- Removable cover under a lift column, over the opening through which a fitter tensions the drive belt.
- Datum: column axis, seen in plan; mm.
- The opening runs from x −76 to 18 and y −76 to 42, in a flat aluminium plate. The cover lies against its underside.
- M5 threads in that plate at x = −83 and 25, y = −66 and 32.
- Keep clear of a sensor's nut, 28 across corners, at (−75, 75), and a 30 mm connector body at (67, −56). The surrounding seat is open to ±100.
- No load but its own weight; it keeps hands and dust from the belt.
- 150 a year.

Nothing loads this cover, so ordinary sheet will do: DC01, 2.28 mm thick, stiff enough to lie flat between four screws. Laser cutting gives outline and holes together, and there is nothing to bend.

It overlaps the opening by 14 mm all round, which makes it 122 × 146 mm. The screws then sit midway in the two side rims. Toward the sensor its edge is at y = 56, about 5 mm from the nut. Toward the connector it ends at x = 32, 20 mm away. It can therefore come off with both in place.

Holes of 5.5 mm suit M5 button screws, put in from below. Corners have an 8 mm radius, since a fitter handles it by feel inside the pedestal. Zinc plating protects the sheet and its cut edges.

CAD program (CadQuery, mm):

```python
"""Belt hatch."""

import cadquery as cq

CLEAR = {3: 3.4, 4: 4.5, 5: 5.5, 6: 6.6, 8: 9, 10: 11}
SHEET = 2.28
HATCH_X, HATCH_Y, HATCH_RIM = (-76, 18), (-76, 42), 14  # in the foot plate, under the belt and the motor's screws

HATCH_SCREWS = [(x + a * HATCH_RIM / 2, y) for x, a in zip(HATCH_X, (-1, 1)) for y in (HATCH_Y[0] + 10, HATCH_Y[1] - 10)]

result = (
    cq.Workplane("XY")
    .center(sum(HATCH_X) / 2, sum(HATCH_Y) / 2)
    .rect(HATCH_X[1] - HATCH_X[0] + 2 * HATCH_RIM, HATCH_Y[1] - HATCH_Y[0] + 2 * HATCH_RIM)
    .extrude(SHEET)
    .edges("|Z")
    .fillet(8)
    .faces(">Z")
    .workplane(origin=(0, 0, SHEET))
    .pushPoints(HATCH_SCREWS)
    .hole(CLEAR[5])
)
```
